Please design the gear that takes the drive from a toy's first stage and turns its base. It is fixed on a 2 mm knurled steel shaft. Distances are rearward from the gearbox's joint plane; a 2.6 mm collar on the shaft ends at 3.9 mm.

Driver: nylon, 8 teeth, module 0.5, shift +0.5, from 4.3 to 10.65 mm, on a parallel axis 12.5 mm away. Reduction 5.25 to 1.

Driven: a nylon face gear with 30 teeth of module 0.5, to turn at a third of our speed. Its teeth lie 7.3 to 8.4 mm back, with tips 2.175 and roots 3.3 mm from our axis; its disc reaches 8.5 mm.

Case bosses: 4.6 mm across on our axis from 10.35 mm, and 3.9 mm across on the driver's axis from 10.8 mm.

Up to 310 rpm, and 22 mN m at stall. 200,000 a year.

The ratios give 42 teeth for the wheel and 10 for the pinion. Acetal suits the nylon partners, and one moulding keeps the two in line. The wheel's profile is shifted by −0.5 to match its driver at 12.5 mm centres.

Axial room decides the rest. The wheel must sit behind the face gear's disc and in front of the case's boss, so it is 1.6 mm thick, from 8.9 to 10.5 mm. That leaves 0.4 and 0.3 mm. A 15 mm hollow in its back, 0.3 mm deep, clears the boss on the shaft's axis. The thin wheel is enough: 22 / 10.5 = 2.1 N at the teeth.

The pinion runs forward to the collar, which sets the gear's place when it is pressed on. The bore is 1.96 mm.

CAD program (FreeCAD, mm):

```python
"""Lay gear. z runs forward from the gearbox's joint plane, so the brief's rearward distances are negative here."""

import math
import FreeCAD as App
import Part
from FreeCAD import Vector

MODULE, SHIFT, BACKLASH, SHAFT = 0.5, 0.35, 0.06, 2
PINION = 10
WHEEL = 40
FAST_PINION, FAST_SHIFT = 8, 0.5  # the driver's teeth and profile shift
LAY_WHEEL = PINION + WHEEL - FAST_PINION
TIGHT = 0.04
LAY_FACE = -8.9
LAY_COLLAR = (-3.9, 1.1)


def tan(degrees):
    return math.tan(math.radians(degrees))


def involute(angle):
    return math.tan(angle) - angle


def tooth_angle(teeth, module, shift, r):
    """Half the angle that a tooth takes up at radius r; pressure angle 20."""
    base = module * teeth / 2 * math.cos(math.radians(20))
    thick = module * (math.pi / 2 + 2 * shift * tan(20) - 2 * BACKLASH)
    return thick / (module * teeth) + involute(math.radians(20)) - involute(math.acos(min(base / r, 1)))


def gear(teeth, shift, z, module=MODULE):
    """An involute gear's face at height z. A pinion has a tooth on the y axis, a wheel a gap."""
    phase = 90 if teeth <= PINION else 90 + 180 / teeth
    pitch = module * teeth / 2
    root, tip = pitch + module * (shift - 1.25), pitch + module * (shift + (0.8 if teeth <= PINION else 1))
    start = pitch * math.cos(math.radians(20))
    middle = 0.55 * start + 0.45 * tip

    def spot(k, way, r):
        angle = math.radians(phase + 360 * k / teeth) + way * tooth_angle(teeth, module, shift, r)
        return Vector(r * math.cos(angle), r * math.sin(angle), z)

    edges = []
    for k in range(teeth):
        edges.append(Part.Arc(spot(k, -1, start), spot(k, -1, middle), spot(k, -1, tip)).toShape())
        edges.append(Part.LineSegment(spot(k, -1, tip), spot(k, 1, tip)).toShape())
        edges.append(Part.Arc(spot(k, 1, tip), spot(k, 1, middle), spot(k, 1, start)).toShape())
        gap = [spot(k, 1, start), spot(k, 1, root), spot(k + 1, -1, root), spot(k + 1, -1, start)]
        edges += [Part.LineSegment(a, b).toShape() for a, b in zip(gap, gap[1:])]
    return Part.Face(Part.Wire(edges))


def spun(profile):
    """A round body about z from its profile (r, z)."""
    points = [Vector(r, 0, z) for r, z in profile]
    face = Part.Face(Part.makePolygon(points + points[:1]))
    return face.revolve(Vector(0, 0, 0), Vector(0, 0, 1), 360)


def bore(d, z0, z1):
    """A shaft's hole, with a lead-in at both ends."""
    return spun([(0, z0), (d / 2 + 0.2, z0), (d / 2, z0 + 0.3), (d / 2, z1 - 0.3), (d / 2 + 0.2, z1), (0, z1)])


# the teeth end short of the case's boss on the driver's axis
wheel = gear(LAY_WHEEL, -FAST_SHIFT, LAY_FACE).extrude(Vector(0, 0, -1.6))
wheel = wheel.cut(Part.makeCone(15 / 2 + 0.4 * tan(10), 15 / 2, 0.4, Vector(0, 0, -10.6)))
pinion = gear(PINION, SHIFT, LAY_FACE).extrude(Vector(0, 0, LAY_COLLAR[0] - LAY_FACE))
wheel = wheel.fuse(pinion).removeSplitter()
wheel = wheel.cut(bore(SHAFT - TIGHT, -10.2, LAY_COLLAR[0]))

result = wheel.removeSplitter()
Part.show(result)
```
